- Links a cart's steering arm to one front wheel's fork.
- Ends in two bought ball joints, each with a male M8 right-hand thread. The thread runs from 17 to 42 mm from the ball's centre.
- Ball centres: 190.4 mm apart with the wheels straight. The length must be adjustable by a few millimetres to set the wheels' toe, and then lock.
- Load: 1.25 kN push or pull in normal steering at the motor's peak; 8.9 kN if a wheel jams near full lock.
- Hangs in the open under the cart, in spray and grit.
- 40 a year.

Two male joints ask for a bar with a female thread at each end. Hexagon bar, 14 mm across flats, gives a spanner a hold anywhere, so sawing and tapping are all the work. Free-cutting steel taps cleanly, and zinc plating protects it.

At 136 mm long, about 27 mm is left from each end to its ball. That puts 15 mm of thread into the bar, with the M8 threads cut 20 mm deep so there is room to adjust. A thin nut locks each joint.

At the threads the section is 170 − 50 = 120 mm². The jammed-wheel load of 8.9 kN makes 75 MPa there, and a bar this short and thick will not buckle.

Both threads are right-handed, so toe is set by freeing one joint and turning it: 1.25 mm a turn. That is slower than a left-and-right pair but needs only standard joints.

The part in CadQuery (millimetres):

```python
"""Tie rod."""

import math
import cadquery as cq

FRONT_AXLE_X = 155
TYRE_D = 300
AXLE_Z = TYRE_D / 2
FRONT_PIVOT_Y = 20
FRONT_PIVOT_Z = 170
KINGPIN_Y = 200
YOKE_GAP = 64
KNUCKLE_ARM, KNUCKLE_SPLAY = 60, 10  # at full lock the tie rod is still 31 degrees from dead centre
BALL_WIDTH, BALL_SPACER, ROD_END_REACH = 12, 4, 27
STEERING_X = 280
PITMAN_LENGTH = 64
PITMAN_SPREAD, PITMAN_UNDER = FRONT_PIVOT_Y, FRONT_PIVOT_Z + BALL_WIDTH / 2 + BALL_SPACER  # the inner balls lie on the arms' pivot lines, so a bump leaves the toe as it is
PITCH = {2: 0.4, 3: 0.5, 4: 0.7, 5: 0.8, 6: 1, 8: 1.25, 10: 1.5, 12: 1.75}


def polar(radius, angle):
    return radius * math.cos(math.radians(angle)), radius * math.sin(math.radians(angle))


KNUCKLE_BALL = polar(KNUCKLE_ARM, KNUCKLE_SPLAY)


def tie_rod_ends(side=1):
    inner = cq.Vector(STEERING_X - PITMAN_LENGTH, side * PITMAN_SPREAD, PITMAN_UNDER - BALL_SPACER - BALL_WIDTH / 2)
    return inner, cq.Vector(FRONT_AXLE_X + KNUCKLE_BALL[0], side * (KINGPIN_Y + KNUCKLE_BALL[1]), AXLE_Z + YOKE_GAP / 2 - BALL_SPACER - BALL_WIDTH / 2)


TIE_ROD_LENGTH = round((tie_rod_ends()[1] - tie_rod_ends()[0]).Length - 2 * ROD_END_REACH)


def tapped(part, face, d, depth):
    """A blind thread, with its core hole drilled on past it."""
    return part.faces(face).workplane().cboreHole(round(d - PITCH[d], 1), d, depth, depth + 3 * PITCH[d])


TIE_ROD_HEX, TIE_ROD_THREAD = 14, 20

rod = cq.Workplane("XY").polygon(6, TIE_ROD_HEX / math.cos(math.radians(30))).extrude(TIE_ROD_LENGTH)
rod = tapped(rod, "<Z", 8, TIE_ROD_THREAD)
rod = tapped(rod, ">Z", 8, TIE_ROD_THREAD)

result = rod
```
